This part opens a worn surge cartridge's circuit and changes its signal from green to red. Positions are from the pivot's axis; heights are above the carrier's wall.

- Pivot: a fixed post, 2.7 mm across, 7.8 mm high.
- A copper plate 0.8 mm thick is fastened on it at a height of 1.8 mm, through a 4.1 x 2.3 mm hole centred 23.5 mm forward and 0.4 mm down, long side upright. Solder holds the plate until it melts.
- A spring hooks on at 30.2 mm forward and 7.8 mm up, at a height of 3.9 mm. It pulls down with 5.4 N for years at up to 70 °C.
- After release the part swings down 21° to a fixed stop.
- A window, 8.2 x 4.8 mm, is level with the pivot, its centre 0.5 mm above the carrier's wall plane. Green must fill it before release and leave it after.
- Between a fixed red field and the front wall, 40.3 to 42.6 mm from the pivot is free.
- The way there is a slot in the carrier's own front wall, whose outer face is 36 mm forward. The slot runs from 2.7 to 21.2 mm below the pivot.
- Self-extinguishing; 200,000 a year.

One moulding can be arm, bearing, hook and signal. I choose green glass-filled PBT in a flame-retardant V-0 grade: it resists creep under the standing spring load, and its lug can be heat-staked over the copper plate.

The arm is 1.6 mm thick. Its hub is 5.4 mm across and runs up most of the post, which keeps the arm from tilting under a spring that pulls above it.

The spring's pin is 2 mm thick. Its load acts 2.1 mm above the arm, which would put about 14 MPa in a plain pin for years. A 3.6 mm root, ending 0.4 mm below the load, brings that to under 3 MPa. The root is shifted upwards, away from the spring's coils.

The flag is an arc about the pivot, from 40.9 to 42 mm radius, so it keeps its clearances throughout the swing. It is nearly 12 mm wide and 7.9 mm high and covers the window with some to spare. A 21° swing drops it about 15 mm, well out of sight. At the stop its lower edge is still 0.25 mm clear of the carrier's own front wall.

CAD program (FreeCAD, mm):

```python
"""Flag lever. Carries the disconnect plate on a staked lug, and the green flag behind the window.

Heights run along x, from the carrier's wall at x = -0.5. The pivot's axis is at y = -16, z = 2.2; forward is -y, up is +z.
"""

import math

import FreeCAD as App
import Part
from FreeCAD import Vector

DRAFT = 0.5
RIB = 1.2
WINDOW_Z = 2.2
FRONT_Y = -52
CARRIER_X = 7.35
PIN_D = 2
STAKE = 0.7
HOT_TAB = (-39.5, 8)
PLATE_T = 0.8
LEVER_X = (-0.3, 1.3)
PIVOT = (-16, WINDOW_Z)
PIVOT_D = 3
FLAG_R, FLAG_X, ARM_Z = 42, 4.7, (-3.8, -1.2)
PLATE_LOW_Z = -5.5
LUG, LUG_L, LUG_W = (HOT_TAB[0], 1.8), 4, 2.2
SPRING_X, SPRING_Y, SPRING_Z = 3.4, -46.2, (-17.7, 10)
FOOTING_D, FOOTING_SHIFT, FOOTING_X = 3.6, 0.7, SPRING_X - 0.4  # the thick root of the spring's pin


def narrowing(length):
    """How far a drafted wall leans in over a length."""
    return length * math.tan(math.radians(DRAFT))


def drafted_post(centre, radius, start, end):
    """A round post along x, narrowing by the draft."""
    length = end - start
    return Part.makeCone(radius, radius - narrowing(length), length, Vector(start, *centre), Vector(1, 0, 0))


def drafted_slot(centre, length, width, start, end):
    """A post along x with a slot's outline, long in z, narrowing by the draft."""
    y, z = centre
    half = (length - width) / 2
    r0 = width / 2
    r1 = r0 - narrowing(end - start)
    points = [(start, y - r0), (start, y + r0), (end, y + r1), (end, y - r1), (start, y - r0)]
    middle = Part.Face(Part.makePolygon([Vector(px, py, z - half) for px, py in points]))
    middle = middle.extrude(Vector(0, 0, 2 * half))
    ends = []
    for side in (1, -1):
        h = z + side * half
        points = [(start, y), (start, y + r0), (end, y + r1), (end, y), (start, y)]
        section = Part.Face(Part.makePolygon([Vector(px, py, h) for px, py in points]))
        ends.append(section.revolve(Vector(start, y, h), Vector(side, 0, 0), 180))
    return middle.multiFuse(ends).removeSplitter()


def slot_area(length, width):
    return math.pi * width ** 2 / 4 + (length - width) * width


def stud(centre, length, width, root, top, staked):
    """A stud along x through a strip: as moulded, or with its end heat-staked to a head."""
    head = (length + 2 * STAKE, width + 2 * STAKE)
    if staked:
        return [drafted_slot(centre, length, width, root, top),
                drafted_slot(centre, *head, top, top + STAKE)]
    return [drafted_slot(centre, length, width, root,
                         top + STAKE * slot_area(*head) / slot_area(length, width))]


staked = True

low, high = LEVER_X
top, tip = WINDOW_Z + 3.2, PIVOT[0] - FLAG_R


def at(y, z):
    """A point on the arm's lower face."""
    return Vector(low, y, z)


def at_tip(z):
    """A point on the arm's round end."""
    return at(PIVOT[0] - math.sqrt((FLAG_R - 0.5) ** 2 - (z - PIVOT[1]) ** 2), z)


# arm
spring_top = SPRING_Z[1] + FOOTING_SHIFT
outline = [
    Part.makePolygon([at_tip(ARM_Z[1]), at(SPRING_Y - 2, ARM_Z[1]), at(SPRING_Y - 2, spring_top)]),
    Part.Arc(at(SPRING_Y - 2, spring_top), at(SPRING_Y, spring_top + 2), at(SPRING_Y + 2, spring_top)).toShape(),
    Part.makePolygon([at(SPRING_Y + 2, spring_top), at(SPRING_Y + 2, top), at(PIVOT[0], top)]),
    Part.Arc(at(PIVOT[0], top), at(PIVOT[0] + 3.2, PIVOT[1]), at(PIVOT[0], WINDOW_Z - 3.2)).toShape(),
    Part.makePolygon([at(PIVOT[0], WINDOW_Z - 3.2), at(LUG[0] + 4, PLATE_LOW_Z), at(LUG[0] - 4, PLATE_LOW_Z),
                      at(SPRING_Y + 3, ARM_Z[0]), at_tip(ARM_Z[0])]),
    Part.Arc(at_tip(ARM_Z[0]), at_tip(sum(ARM_Z) / 2), at_tip(ARM_Z[1])).toShape(),
]
edges = [edge for piece in outline for edge in piece.Edges]
arm = Part.Face(Part.Wire(edges)).extrude(Vector(high - low, 0, 0))

# flag
flag = []
for end in (-FLAG_X, CARRIER_X - 0.3):
    length = abs(end - low)
    lean = narrowing(length)
    way = Vector(1 if end > low else -1, 0, 0)
    centre = Vector(low, *PIVOT)
    bottom = sum(ARM_Z) / 2
    band = Part.Face(Part.makePolygon([
        Vector(low, tip - 1, bottom), Vector(low, tip - 1, top),
        Vector(end, tip - 1, top - lean), Vector(end, tip - 1, bottom + lean),
        Vector(low, tip - 1, bottom)]))
    band = band.extrude(Vector(0, FRONT_Y - (tip - 1), 0))
    outer = Part.makeCone(FLAG_R, FLAG_R - lean, length, centre, way)
    inner = Part.makeCone(FLAG_R - 1.1, FLAG_R - 1.1 + lean, length, centre, way)
    flag.append(band.common(outer).cut(inner))

# hub and spring pin
hub = drafted_post(PIVOT, PIVOT_D / 2 + RIB, high, CARRIER_X - 0.2)
pin = drafted_post((SPRING_Y, SPRING_Z[1]), PIN_D / 2, high, CARRIER_X - 0.2)
root = drafted_post((SPRING_Y, spring_top), FOOTING_D / 2, high, FOOTING_X)

lug = stud(LUG, LUG_L, LUG_W, high, high + PLATE_T, staked)

lever = arm.multiFuse(flag + [hub, pin, root] + lug)
hole = Part.makeCylinder(PIVOT_D / 2, 20, Vector(-10, *PIVOT), Vector(1, 0, 0))
lever = lever.cut(hole).removeSplitter()

result = lever
Part.show(result)
```
